The rear board of a coffee mill's drawer closes the box of grounds. It also meets the cabinet's back wall when the drawer is pushed in. Measure heights from the lower edge.

- Outside width of the drawer: 93 mm. Height: 43 mm.
- The side boards are 10 mm thick. Each has two fingers that pass through this board, at 9 to 16 and 23 to 30 mm, cut 0.05 mm under size on each flank.
- A 4 mm bottom panel, 80 mm wide, lies with its underside 4 mm up. Its rear edge is 6.5 mm from this board's outer face.
- The panel is held on all four sides, and its seat must not open at the drawer's sides, where grounds could leak.
- Dry food contact on the inner face.
- Yearly need: 20,000.

The panel's seat must stay closed at the sides, and that decides the groove. This board's lowest finger, 0 to 9 mm high, reaches the drawer's outer face. A groove cut right through would show as a hole there. I stop it 3.9 mm short of each end: 85.2 mm long, with the round ends that the cutter leaves. The 80 mm panel fits between those ends.

The groove is 4.2 mm wide and 4 mm deep. The panel enters it by 3.5 mm, and 6 mm of wood stands behind.

The board is cherry, 93 × 43 × 10 mm, with its grain along its length for strong fingers. Two slots at each end, 10 mm deep and 0.05 mm oversize on each flank, take the side boards' fingers. It is sawn, routed and left bare for the coffee.

The part in CadQuery (millimetres):

```python
"""Drawer back."""

import cadquery as cq

GLUE = 0.05  # off each flank of a finger
DRAWER_W, DRAWER_H, DRAWER_T = 93, 43, 10
DRAWER_STEPS = (0, 9, 16, 23, 30, DRAWER_H)  # where its fingers change
GROOVE_Z = 4
GROOVE_W = 4.2
GROOVE_DEPTH = 4
GROOVE_L = DRAWER_W - 2 * (DRAWER_T - GROOVE_DEPTH) + GROOVE_W  # overall, stopped short of both ends of the board
DRAWER_BANDS = list(zip(DRAWER_STEPS, DRAWER_STEPS[1:]))
END_SLOTS = DRAWER_BANDS[1::2]


def fingered(length, height, thick, left, right):
    """A board on edge with its grain along X, and finger slots as deep as it is thick."""
    board = cq.Workplane("XY").box(length, thick, height, centered=(True, True, False))
    for way, slots in ((-1, left), (1, right)):
        for low, high in slots:
            slot = (
                cq.Workplane("XY")
                .box(thick, thick, high - low + 2 * GLUE)
                .translate((way * (length - thick) / 2, 0, (low + high) / 2))
            )
            board = board.cut(slot)
    return board


length = DRAWER_W
slots = END_SLOTS
groove = GROOVE_L

board = fingered(length, DRAWER_H, DRAWER_T, slots, slots)
groove_cut = (
    cq.Workplane("XZ", origin=(0, -DRAWER_T / 2, 0))
    .center(0, GROOVE_Z + GROOVE_W / 2)
    .slot2D(groove, GROOVE_W)
    .extrude(-GROOVE_DEPTH)
)

result = board.cut(groove_cut)
```
